Lower rear wall of an indoor robot, carrying its controls. Datum: floor under the axle; x rearward, y right, z up. 1,000 yearly.

1. Face: x = 230 - 7(y/188)² - (z - 142)²/860, rounding the corners at radius 70 to x = 165.
2. Foot z = 71.6, top 136.6. Side panels end on an S-curve rising at 63.5 degrees from x = 175, z = 71.6 to z = 137, radii 31 and 26; seam 0.4.
3. Lenses 1.6 thick, bonded flush, cover both corners outside y = ±183 above z = 91. Each keeps a gate stub on its lower edge at y = ±195.
4. Emergency stop (22.3 hole, 40 mm head, 30 high) at y = 60; power switch and live charging socket (16.4 holes) at y = -9 and -45; all z = 112.5. Only the stop may stand out.
5. Bracket behind: face x = 201.5, M3 nuts at y = ±172, z = 81 and 130; openings round the controls, y = 45 to 75 behind the stop.
6. The stop takes 250 N.

The live socket asks for a flame-rated plastic, and the double curve for moulding: PC-ABS V0, 3 mm thick.

The controls sit on the floor of a bay about 16 mm deep. Switch and socket stay behind the skin, where a wall cannot press them, while the stop's 30 mm head stands about 16 mm proud. The floor leans 11 degrees upward, toward a standing person's hand.

A 250 N blow would bend the 2.5 mm floor, so two ribs at y = 40 and 80 run from it to the bracket, on either side of the bracket's opening. They see 250 / (2 x 1.6 x 14) = 5.6 MPa.

Four bosses reach the same face, so the M3 screws pull plastic against metal without bowing the wall. Counterbores sink the heads.

At the corners the skin is rebated 1.7 mm for the lens and its glue. A ledge 6 mm wide stays behind the lens's inner and lower edges; the rest is open for light.

CAD program (build123d, mm):

```python
"""Rear panel."""

import math
from functools import cache
from build123d import *

SIDES = (-1, 1)
FAR = 300
CLEAR = {3: 3.4, 3.5: 3.9, 4: 4.5, 5: 5.5, 6: 6.6, 8: 8.4, 10: 10.5}
CORNER_X, CORNER_Y, CORNER_R, CROWN = 153, 188, 70, 7
WAIST_Z, BARREL_R = 142, 430
WALL = 3
SEAM = 0.4
ROOT_R, SHUT_OFF = WALL / 2, 5  # the round in the panel's inside corners; the lean of edges along which a mould shuts on itself
WALL_FOOT_Z = 71.6
TOP_Z = 223.5
SWEEP_ANGLE = 63.5
TAIL_Z, TAIL_X, TAIL_R, TAIL_TIP_X = 137, 175, (31, 26), 165
RIB_T = 1.6
LENS_Y, LENS_Z, LENS_T, LENS_LEDGE = 183, 91, 1.6, 6
LENS_GATE_Y, LENS_POCKET, LENS_POCKET_LIP = LENS_Y + 12, (8, 3), 0.6  # a pocket behind the skin, in the rebate, takes what is left of a lens's gate
BAY_Z, BAY_W, BAY_X, BAY_LEAN, BAY_WALL = (95, 134), (188, 148), 213, 11, 2.5
BAY_R, BAY_BACK_R = 1.2, 3  # the rounds of the bay's floor, in front and behind
CONTROLS_Z, STOP_Y, BUTTON_Y, CHARGER_Y = 112.5, 60, -9, -45
STOP_HOLE, SMALL_HOLE = 22.3, 16.4  # IEC 60947-5-1 panel holes
STOP_RIBS, STOP_RIB_Z = (STOP_Y - 20, STOP_Y + 20), (102, 116)
PANEL_SCREWS = [(s * 172, z) for z in (81, 130) for s in SIDES]
PANEL_SCREW_SINK = 3.6
BASE_Z = 58
BASE_T = 5
FLOOR_Z = BASE_Z + BASE_T
REAR_WEB_X = 201.5


def sin(angle):
    return math.sin(math.radians(angle))


def cos(angle):
    return math.cos(math.radians(angle))


def tan(angle):
    return math.tan(math.radians(angle))


def tuck(z):
    """How far the barrel lies inside its waist at height z."""
    return (z - WAIST_Z) ** 2 / (2 * BARREL_R)


def rear_x(y, z):
    """The skin's x on the rear face; the front is its mirror image."""
    return CORNER_X + CORNER_R + CROWN * (1 - (y / CORNER_Y) ** 2) - tuck(z)


def plan(grow=0.0, corner=(CORNER_X, CORNER_Y, CORNER_R)):
    """The outline from above: four crowned sides and four round corners, grown all round."""
    x, y, r = corner[0], corner[1], corner[2] + grow
    end, side = (2 * math.degrees(math.atan(CROWN / half)) for half in (y, x))
    a = [(i * (x + r * cos(end)), j * (y + r * sin(end))) for i, j in ((1, 1), (-1, 1), (-1, -1), (1, -1))]
    b = [(i * (x + r * sin(side)), j * (y + r * cos(side))) for i, j in ((1, 1), (-1, 1), (-1, -1), (1, -1))]
    with BuildSketch() as outline:
        with BuildLine():
            ThreePointArc(a[3], (x + r + CROWN, 0), a[0])
            RadiusArc(a[0], b[0], -r)
            ThreePointArc(b[0], (0, y + r + CROWN), b[1])
            RadiusArc(b[1], a[1], -r)
            ThreePointArc(a[1], (-x - r - CROWN, 0), a[2])
            RadiusArc(a[2], b[2], -r)
            ThreePointArc(b[2], (0, -y - r - CROWN), b[3])
            RadiusArc(b[3], a[3], -r)
        make_face()
    return outline.sketch


def tiers(*rows, ruled=True):
    """A solid lofted through the outline at rows of (grow, z)."""
    with BuildPart() as body:
        loft([plan(grow).moved(Location((0, 0, z))) for grow, z in rows], ruled=ruled)
    return body.part


@cache
def skin(depth=0.0):
    """The barrel of the body, or a surface at that depth under it."""
    return tiers(*((-depth - tuck(z), z) for z in (WAIST_Z - 120, WAIST_Z, WAIST_Z + 120)), ruled=False)


def block(x=(-FAR, FAR), y=(-FAR, FAR), z=(0, FAR)):
    """The room between these limits."""
    with BuildPart() as room:
        with Locations([tuple(sum(span) / 2 for span in (x, y, z))]):
            Box(*(abs(b - a) for a, b in (x, y, z)))
    return room.part


def swept(x, low, high, radii, shift):
    """All that lies above an S-shaped border in the side view, which climbs toward the rear from (x, low) to high; shift raises the border."""
    slide = -shift * tan(SWEEP_ANGLE / 2)
    foot, head = (x + slide, low + shift), (x + slide + (high - low) / tan(SWEEP_ANGLE), high + shift)
    with BuildPart() as zone:
        with BuildSketch(Plane.XZ) as side:
            Polygon((-FAR, foot[1]), foot, head, (FAR, head[1]), (FAR, FAR), (-FAR, FAR), align=None)
            for corner, radius in ((foot, radii[0] - shift), (head, radii[1] + shift)):
                fillet(side.vertices().sort_by_distance(corner)[0], radius)
        extrude(amount=FAR, both=True)
    return zone.part


def over_tail(shift=0.0):
    return swept(TAIL_X, WALL_FOOT_Z, TAIL_Z, TAIL_R, shift)


def turned(*outline):
    """A solid of revolution about z, from its half section as (radius, z)."""
    with BuildPart() as body:
        with BuildSketch(Plane.XZ):
            Polygon(*outline, align=None)
        revolve(axis=Axis.Z)
    return body.part


def creases(solid):
    """The edges between the heights FLOOR_Z and TOP_Z at which two faces meet at an angle."""
    normals = {}
    for face in solid.faces():
        for edge in face.edges():
            normals.setdefault(edge, []).append(face.normal_at(edge @ 0.5))
    return [edge for edge, ways in normals.items() if ways[0].get_angle(ways[-1]) > 10 and FLOOR_Z < edge.center().Z < TOP_Z]


def rib(y, z, bracket=REAR_WEB_X):
    """A drafted rib from an end wall to the face of its bracket, which takes a push on the wall."""
    with BuildPart() as web:
        for x, grow in ((bracket, 0), (bracket + math.copysign(30, bracket), 0.6)):
            with BuildSketch(Plane.YZ.offset(x)), Locations((y, sum(z) / 2)):
                Rectangle(RIB_T + grow, z[1] - z[0] + grow)
        loft(ruled=True)
    return web.part


CONTROLS = Pos(BAY_X, 0, CONTROLS_Z) * Rot(0, 90 - BAY_LEAN, 0)  # on the bay's floor: z out, y across


def bay(grow=0.0, floor_r=BAY_R):
    """The trapezoid hollow in the rear panel that holds the controls."""
    mouth = CORNER_X + CORNER_R + CROWN + 2
    with BuildPart() as hollow:
        for x, sill, side, roof in ((mouth, -1, -1, 0), (BAY_X - 12, 4.5, 4, 0.6)):
            with BuildSketch(Plane.YZ.offset(x)) as outline:
                low, high = (BAY_W[0] / 2 - side, BAY_Z[0] + sill), (BAY_W[1] / 2 - side, BAY_Z[1] - roof)
                Polygon((-low[0], low[1]), low, high, (-high[0], high[1]), align=None)
                offset(amount=grow, kind=Kind.INTERSECTION)
                fillet(outline.vertices(), 1.5 + grow)
        loft(ruled=True)
        split(bisect_by=Plane(CONTROLS).offset(-grow))
        fillet(hollow.faces().sort_by(Axis.X)[0].edges(), floor_r)
    return hollow.part


def lens_zone(y, z):
    """All that lies outside y and above z at both corners."""
    with BuildPart() as zone:
        add(block((0, FAR), (y, FAR), (z, FAR)))
        mirror(about=Plane.XZ)
    return zone.part


def lens_pockets():
    """Room for the stubs of the lenses' gates, cored from behind; the lip that is left hides them."""
    with BuildPart() as pockets:
        with BuildSketch(Plane.YZ.offset(rear_x(LENS_GATE_Y, LENS_Z))), Locations([(s * LENS_GATE_Y, LENS_Z + 0.5) for s in SIDES]):
            Rectangle(*LENS_POCKET)
        extrude(amount=-2 * WALL, taper=-SHUT_OFF)
        add(skin(LENS_POCKET_LIP), mode=Mode.INTERSECT)
    return pockets.part


with BuildPart() as room:  # behind the wall and round the back of the bay
    add(skin(WALL))
    add(bay(BAY_WALL, BAY_BACK_R), mode=Mode.SUBTRACT)
    fillet(creases(room.part), ROOT_R)
with BuildPart() as panel:
    add(block(x=(TAIL_TIP_X, FAR), z=(WALL_FOOT_Z, FAR)))
    add(over_tail(-SEAM), mode=Mode.SUBTRACT)
    add(block((TAIL_TIP_X, FAR), (-LENS_Y, LENS_Y), (WALL_FOOT_Z, TAIL_Z - SEAM)))
    add(lens_zone(LENS_Y + LENS_LEDGE, LENS_Z + LENS_LEDGE), mode=Mode.SUBTRACT)
    add(skin(), mode=Mode.INTERSECT)
    add(room.part, mode=Mode.SUBTRACT)
    # Rebates for the lenses
    with BuildPart(mode=Mode.SUBTRACT):
        add(lens_zone(LENS_Y, LENS_Z))
        add(skin(LENS_T + 0.1), mode=Mode.SUBTRACT)
    add(lens_pockets(), mode=Mode.SUBTRACT)
    # Bay for the controls, with two ribs behind the stop button
    with BuildPart():
        add([rib(y, STOP_RIB_Z) for y in STOP_RIBS])
        add(skin(WALL / 2), mode=Mode.INTERSECT)
    add(bay(), mode=Mode.SUBTRACT)
    for y, hole in ((STOP_Y, STOP_HOLE), (BUTTON_Y, SMALL_HOLE), (CHARGER_Y, SMALL_HOLE)):
        with Locations(CONTROLS * Pos(0, y, -BAY_WALL / 2) * Rot(0, BAY_LEAN, 0)):
            Cylinder(hole / 2, 10, mode=Mode.SUBTRACT)
    # Counterbored bosses that reach the rear bracket
    for y, z in PANEL_SCREWS:
        length = rear_x(y, z) - REAR_WEB_X
        seat = length - PANEL_SCREW_SINK
        with Locations(Pos(REAR_WEB_X, y, z) * Rot(0, 90, 0)):
            add(turned((0, 0), (3.6, 0), (3.9, seat - 3), (5, seat - 1.5), (5.1, length - 1.5), (0, length - 1.5)))
            add(turned((0, 0), (1.9, 0), (CLEAR[3] / 2, seat), (3.2, seat), (3.4, length + 2), (0, length + 2)), mode=Mode.SUBTRACT)

result = panel.part
```
